The rear wheel of a robotic mower steers on an upright spindle, and I need that spindle: 30,000 a year, its lower end in wet grass. Heights are in mm above the ground.

Below, it joins a 3 mm stainless fork crown, top face at 112, with an 18.2 hole. A 22 mm shaft seal sits at 118 to 125. Two 20 x 32 x 7 bearings follow, with undersides at 129 and 167. On top goes a steering gear, 10 high, with a 20.03 bore and a flat 8.53 from the axis; it must turn with the spindle and stay on. The spindle slides in the bearings: it rests against the lower one, and when the tail is lifted it drops 4 until the gear lands on the upper one. The motor's 4 mm lead, with its 10 mm round plug, has to pass up the middle. The wheel thrusts with up to 79 N at the ground; steering torque is 2.7 N m.

The plug fixes the bore: 11 mm leaves half a millimetre all round. I turn and drill the spindle from 304 bar in one chucking, so seal and bearing diameters run true to each other, and then mill the flat. The lead bends in over the bore's lower mouth and could chafe through on a sharp edge, so that mouth has a 0.8 mm chamfer, as at the top. The chamfer at the parted end is cut after parting off.

An 18 mm spigot fills the crown's hole and is welded there; 304 welds well to the stainless fork. Above it a 22 mm collar runs in the seal and ends in a shoulder at 129, which rests on the lower bearing's inner ring. From there up the diameter is 19.97 mm, so it slides in the bearings.

The flat starts at 178, and its step carries the gear 4 mm above the upper bearing, which is the drop asked for. A circlip groove, 19 mm across, holds the gear from above.

The spigot is the weakest section. Thrust bends it with 79 N × 112 mm = 8.8 N m, and a section modulus of 493 mm³ gives 18 MPa, low for this steel. Even at the chamfered mouth, where 435 mm³ is left, it would be only 20 MPa.

CAD program (FreeCAD, mm):

```python
"""Spindle."""

import FreeCAD as App
import Part
from FreeCAD import Vector


TAIL_Z = 118
FORK_T = 3
FORK_TOP = 112
FORK_HOLE = 18.2
SPINDLE_D, SPINDLE_BORE, SPINDLE_FLAT, SPINDLE_TOP = 19.97, 11, 8.5, 192
TAIL_DROP = 4  # the spindle slides down so far when the tail is lifted
SEAL_22 = (22, 35, 7)
HOUSING_TOP = 174
GEAR_T = 10

LOW_BEARING_Z, GEAR_Z = TAIL_Z + SEAL_22[2] + TAIL_DROP, HOUSING_TOP + TAIL_DROP
CLIP_Z, CLIP_GROOVE = GEAR_Z + GEAR_T + 0.25, (19, 1.3)  # DIN 471
# Both mouths of the bore are chamfered, to spare the motor's lead
SPINDLE = [(SPINDLE_BORE / 2, FORK_TOP - FORK_T + 0.8), (SPINDLE_BORE / 2 + 0.8, FORK_TOP - FORK_T), (FORK_HOLE / 2 - 0.1, FORK_TOP - FORK_T), (FORK_HOLE / 2 - 0.1, FORK_TOP), (SEAL_22[0] / 2, FORK_TOP), (SEAL_22[0] / 2, LOW_BEARING_Z - 0.5), (SEAL_22[0] / 2 - 0.5, LOW_BEARING_Z), (SPINDLE_D / 2, LOW_BEARING_Z),
           (SPINDLE_D / 2, CLIP_Z), (CLIP_GROOVE[0] / 2, CLIP_Z), (CLIP_GROOVE[0] / 2, CLIP_Z + CLIP_GROOVE[1]), (SPINDLE_D / 2, CLIP_Z + CLIP_GROOVE[1]), (SPINDLE_D / 2, SPINDLE_TOP - 0.6), (SPINDLE_D / 2 - 0.6, SPINDLE_TOP),
           (SPINDLE_BORE / 2 + 0.8, SPINDLE_TOP), (SPINDLE_BORE / 2, SPINDLE_TOP - 0.8)]

profile = Part.Face(Part.makePolygon([Vector(r, 0, z) for r, z in SPINDLE + SPINDLE[:1]]))
spindle = profile.revolve(Vector(0, 0, 0), Vector(0, 0, 1), 360)
spindle = spindle.cut(Part.makeBox(15 - SPINDLE_FLAT, 30, SPINDLE_TOP - GEAR_Z, Vector(SPINDLE_FLAT, -15, GEAR_Z)))

result = spindle.removeSplitter()
Part.show(result)
```
